Design the rib that keeps a drone's wing in shape just inboard of its control surface, at y 1,052. Measure x forward from the tail.

At this rib the wing runs from x 447 at its nose to x 48 at its tail. It is 42 mm thick at x 355, 41 mm at x 265 and 27 mm at x 175, over two 1 mm skins. A printed strip lines the first 11 mm of the nose.

Two spar webs, each 2 mm thick, cross at x 355 (swept 28°) and x 175 (swept 21°), slotted from above to half their height. Carbon strips run unbroken along both skins: 10 × 1.5 mm at x 355, 3 × 3 mm at x 295 and 235, and 8 × 1 mm at x 175. Servo and lamp leads pass near x 265. The rib's share of the air load at 3.8 g is about 32 N. 60 a year.

With only 32 N to carry, what matters is an accurate edge for the skins. I rout the rib from 2 mm phenolic laminate, which is flat, stiff and bonds well.

The outline lies 1.15 mm inside the wing's surface: one skin and a glue line. It stops 12 mm behind the nose, clear of the strip there, and 55 mm ahead of the tail, where the wing gets too thin for a useful web.

The spars are slotted from above, so the rib's slots open downward and end just above mid-height. A swept web takes more width than its thickness, so the slots are 3.5 mm wide in front and 3.1 mm behind. Eight edge notches let the carbon strips run through uncut.

One window, 120 mm long and 16 mm high, is centred at x 265. It passes the leads and saves weight, and leaves about 5 mm of web at the notches of the lower 3 × 3 mm strips.

The part in build123d (millimetres):

```python
"""Fence rib."""

import math
from bisect import bisect
from functools import cache
from build123d import *

WING_ROWS = [
    (0, 1383, 374, -2, 279, 255, 255, 375, 160, 165, 225, 270, 190),
    (100, 1332, 371, -1, 280, 230, 255, 365, 95, 145, 205, 245, 140),
    (200, 1210, 366, 8, 281, 185, 245, 310, 25, 120, 180, 195, 85),
    (300, 1058, 357, 60, 283, 140, 215, 210, 25, 105, 155, 145, 55),
    (402, 900, 344, 143, 289, 112, 195, 135, 65, 98, 125, 100, 50),
    (500, 790, 334, 162, 293, 100, 148, 110, 65, 86, 92, 72, 46),
    (600, 721, 329, 160, 295, 92, 120, 92, 60, 76, 72, 56, 42),
    (700, 660, 326, 147, 296, 84, 104, 80, 55, 68, 62, 50, 40),
    (800, 599, 323, 123, 297, 76, 93, 72, 50, 62, 56, 46, 38),
    (1057, 444, 314, 46, 302, 60, 72, 57, 42, 50, 48, 42, 38),
    (1320, 286, 303, -34, 311, 46, 54, 44, 33, 42, 46, 42, 40),
    (1580, 129, 292, -113, 320, 32, 32, 28, 22, 36, 46, 46, 44),
]
ROOT_Y = 402  # the wings part from the body here
TIP_Y = 1550
WALL = 1.0
GLUE = 0.15
SEAM = 0.2
ROOM = WALL + GLUE
EDGE_HALF = WALL + 0.1
SKY = 600  # above everything
WEB = 2
FIT = 0.1
WEB_MARGIN = 11
JOINERS = {"front": (540, 324, 25), "rear": (305, 306, 16)}  # x, z, diameter
TUBE_WALL = 1
SOCKET_END_Y = {"front": 656, "rear": 636}
ROOT_PLUG_X = 610
ROOT_PLUG_Z = 325
PANEL_PLUG = (40, 16, 18)
ROOT_WINDOWS = [(365, 50), (485, 50), (790, 110)]
WING_RIBS = [  # y, windows
    (ROOT_Y + SEAM + WEB / 2, ROOT_WINDOWS), (630, [(445, 50), (628, 50)]), (783, [(385, 130), (553, 40)]), (936, [(315, 140)]),
    (1052, [(265, 120)]), (1300, [(150, 90)]), (TIP_Y - WEB / 2, [(38, 30)]),
]
FRONT_SPAR = [(699, 406), (92, 1546)]  # at 23% of the outer wing's chord
REAR_SPAR_AHEAD = 13  # of the elevon's hinge
RIB_NOSE, RIB_TAIL = 12, 55  # ribs end short of the edges
SPAR_Y = (ROOT_Y + SEAM + WEB + FIT, TIP_Y - WEB - FIT)  # from the root rib's face to the tip rib's
STRIPS = {  # share of the way from front to rear spar, side, width, thickness, outer end y
    "upper front cap": (0, 1, 10, 1.5, SPAR_Y[1]), "lower front cap": (0, -1, 10, 1.5, SPAR_Y[1]),
    "upper rear cap": (1, 1, 8, 1, SPAR_Y[1]), "lower rear cap": (1, -1, 8, 1, SPAR_Y[1]),
    "upper front stringer": (1 / 3, 1, 3, 3, 1310), "lower front stringer": (1 / 3, -1, 3, 3, 1056),
    "upper rear stringer": (2 / 3, 1, 3, 3, 1310), "lower rear stringer": (2 / 3, -1, 3, 3, 1056),
}
HINGE_LINE = [(159, 1060), (-26, TIP_Y)]


@cache
def _row_bends():
    """Second derivatives of the fair curves that run through the rows, level at the centre line."""
    ys = [row[0] for row in WING_ROWS]
    columns = []
    for values in list(zip(*WING_ROWS))[1:]:
        bends = [0.0] * len(ys)
        for _ in range(40):
            bends[0] = 3 * (values[1] - values[0]) / ys[1] ** 2 - bends[1] / 2
            for k in range(1, len(ys) - 1):
                a, b = ys[k] - ys[k - 1], ys[k + 1] - ys[k]
                kink = (values[k + 1] - values[k]) / b - (values[k] - values[k - 1]) / a
                bends[k] = (6 * kink - a * bends[k - 1] - b * bends[k + 1]) / (2 * (a + b))
        columns.append((values, bends))
    return ys, columns


@cache
def station(y):
    """The wing's row at any y."""
    ys, columns = _row_bends()
    k = min(bisect(ys, abs(y)), len(ys) - 1) - 1
    h = ys[k + 1] - ys[k]
    t = (abs(y) - ys[k]) / h
    return [(1 - t) * v[k] + t * v[k + 1] - t * (1 - t) * h * h / 6 * ((2 - t) * m[k] + (1 + t) * m[k + 1]) for v, m in columns]


def _outer(u, y, side):
    le_x, le_z, te_x, te_z, *full = station(y)
    s = u * u
    weight = sum(w * math.comb(3, k) * s**k * (1 - s) ** (3 - k) for k, w in enumerate(full[:4] if side > 0 else full[4:]))
    return Vector(le_x + (te_x - le_x) * s, y, le_z + (te_z - le_z) * s + side * (u * (1 - s) * weight + EDGE_HALF * s))


def skin_point(u, y, side, depth=0.0):
    """A point of the upper (side 1) or lower (-1) skin, depth below its face; u runs from 0 at the leading edge to 1 at the trailing edge."""
    point = _outer(u, y, side)
    if not depth:
        return point
    normal = (_outer(u, y + 0.5, side) - _outer(u, y - 0.5, side)).cross(_outer(u + 0.001, y, side) - _outer(u - 0.001, y, side)).normalized() * side
    return point - Vector(normal.X, 0, normal.Z) * (depth / (1 - normal.Y**2))


def skin_u(x, y, side=1, depth=0.0):
    le_x, _, te_x = station(y)[:3]
    aim = x
    for _ in range(8 if depth else 1):
        u = math.sqrt(max((le_x - aim) / (le_x - te_x), 0))
        aim += x - skin_point(u, y, side, depth).X
    return u


def skin_z(x, y, side=1, depth=0.0):
    return skin_point(skin_u(x, y, side, depth), y, side, depth).Z


def spaced(a, b, steps):
    return [a + (b - a) * k / steps for k in range(steps + 1)]


def x_on(line, y):
    (x0, y0), (x1, y1) = line
    return x0 + (x1 - x0) * (y - y0) / (y1 - y0)


def mid_z(x, y):
    return (skin_z(x, y) + skin_z(x, y, -1)) / 2


REAR_SPAR = [(x_on(HINGE_LINE, y) + REAR_SPAR_AHEAD, y) for _, y in FRONT_SPAR]


def web_place(origin, way):
    """An upright plate: its x runs along way from origin, its y is the height."""
    way = Vector(*way).normalized()
    return Plane(Vector(*origin), way, way.cross(Vector(0, 0, 1))).location


def rib_place(y):
    return web_place((0, y), (1, 0))


def web_room(place, s, top=ROOM, bottom=ROOM):
    """The lowest and highest z that both faces of a plate may reach."""
    spots = [(place * Pos(s, 0, t)).position for t in (-WEB / 2, WEB / 2)]
    return max(skin_z(p.X, p.Y, -1, bottom) for p in spots), min(skin_z(p.X, p.Y, 1, top) for p in spots)


def window_room(place, s, length, floor=0, ceiling=SKY):
    rooms = [web_room(place, s + k * length / 2) for k in (-1, 0, 1)]
    low, high = max(floor, *(r[0] for r in rooms)), min(ceiling, *(r[1] for r in rooms))
    margin = min(WEB_MARGIN, (high - low) / 4)
    return round(low + margin), round(high - margin)


def web_outline(place, s0, s1, top=ROOM, bottom=ROOM, deep=None):
    """From skin to skin, or only so deep under the upper one."""
    stops = [s0 + (s1 - s0) * (1 - math.cos(a)) / 2 for a in spaced(0, math.pi, 36)]
    rooms = [web_room(place, s, top, bottom) for s in stops]
    with BuildSketch() as outline:
        with BuildLine():
            low = Spline(*[(s, r[1] - deep if deep else r[0]) for s, r in zip(stops, rooms)])
            high = Spline(*[(s, r[1]) for s, r in zip(stops[::-1], rooms[::-1])])
            Line(low @ 1, high @ 0)
            Line(high @ 1, low @ 0)
        make_face()
    return outline.sketch


def window(place, s, length, floor=0, ceiling=SKY):
    low, high = window_room(place, s, length, floor, ceiling)
    with BuildSketch() as outline:
        with Locations((s, (low + high) / 2)):
            RectangleRounded(length, high - low, min(14, (high - low) / 2 - 1))
    return outline.sketch


def lap_slot(s, z, way, sweep=0.0):
    """Half of a cross lap, open upward (way 1) or downward."""
    with BuildSketch() as outline:
        with Locations((s, z + way * 98)):
            SlotOverall(200, round(WEB / math.cos(sweep) + WEB * math.tan(sweep) + 2 * FIT, 1), rotation=90)
    return outline.sketch


def sweep_of(line):
    return math.atan2(line[0][0] - line[1][0], line[1][1] - line[0][1])


def strip_line(share):
    return [(front + (rear - front) * share, y) for (front, y), (rear, _) in zip(FRONT_SPAR, REAR_SPAR)]


def strip_notch(name, y):
    """Lets a cap or stringer run through the edge of a rib."""
    share, side, width, thick, _ = STRIPS[name]
    x, sweep = x_on(strip_line(share), y), sweep_of(strip_line(share))
    behind, z, ahead = (skin_z(x + dx, y, side, ROOM + thick + GLUE) for dx in (-1, 0, 1))
    with BuildSketch() as outline:
        with Locations(Pos(x, z) * Rot(0, 0, math.degrees(math.atan2(ahead - behind, 2))) * Pos(0, side * 5)):
            RectangleRounded(round(width / math.cos(sweep) + WEB * math.tan(sweep) + 2.4, 1), 10, 1.05)
    return outline.sketch


def socket_holes():
    with BuildSketch() as holes:
        for x, z, d in JOINERS.values():
            with Locations((x, z)):
                Circle(d / 2 + TUBE_WALL + FIT / 2)
    return holes.sketch


def rib(y, windows):
    place = rib_place(y)
    le_x, _, te_x = station(y)[:3]
    with BuildPart() as frame:
        with BuildSketch():
            add(web_outline(place, round(x_on(HINGE_LINE, y) + 3 if y > HINGE_LINE[0][1] else te_x + RIB_TAIL), round(le_x - RIB_NOSE)))
            for x, length in windows:
                add(window(place, x, length), mode=Mode.SUBTRACT)
            if y < SOCKET_END_Y["rear"]:
                add(socket_holes(), mode=Mode.SUBTRACT)
            if y < FRONT_SPAR[0][1]:
                with Locations((ROOT_PLUG_X, ROOT_PLUG_Z)):
                    RectangleRounded(PANEL_PLUG[0] + 2 * FIT, PANEL_PLUG[1] + 2 * FIT, 3, mode=Mode.SUBTRACT)
            elif y < FRONT_SPAR[1][1]:
                for line in (FRONT_SPAR, REAR_SPAR):
                    add(lap_slot(x_on(line, y), mid_z(x_on(line, y), y), -1, sweep_of(line)), mode=Mode.SUBTRACT)
                for name, (*_, end) in STRIPS.items():
                    if y < end:
                        add(strip_notch(name, y), mode=Mode.SUBTRACT)
        extrude(amount=WEB / 2, both=True)
    return frame.part


result = rib(*WING_RIBS[4])
```
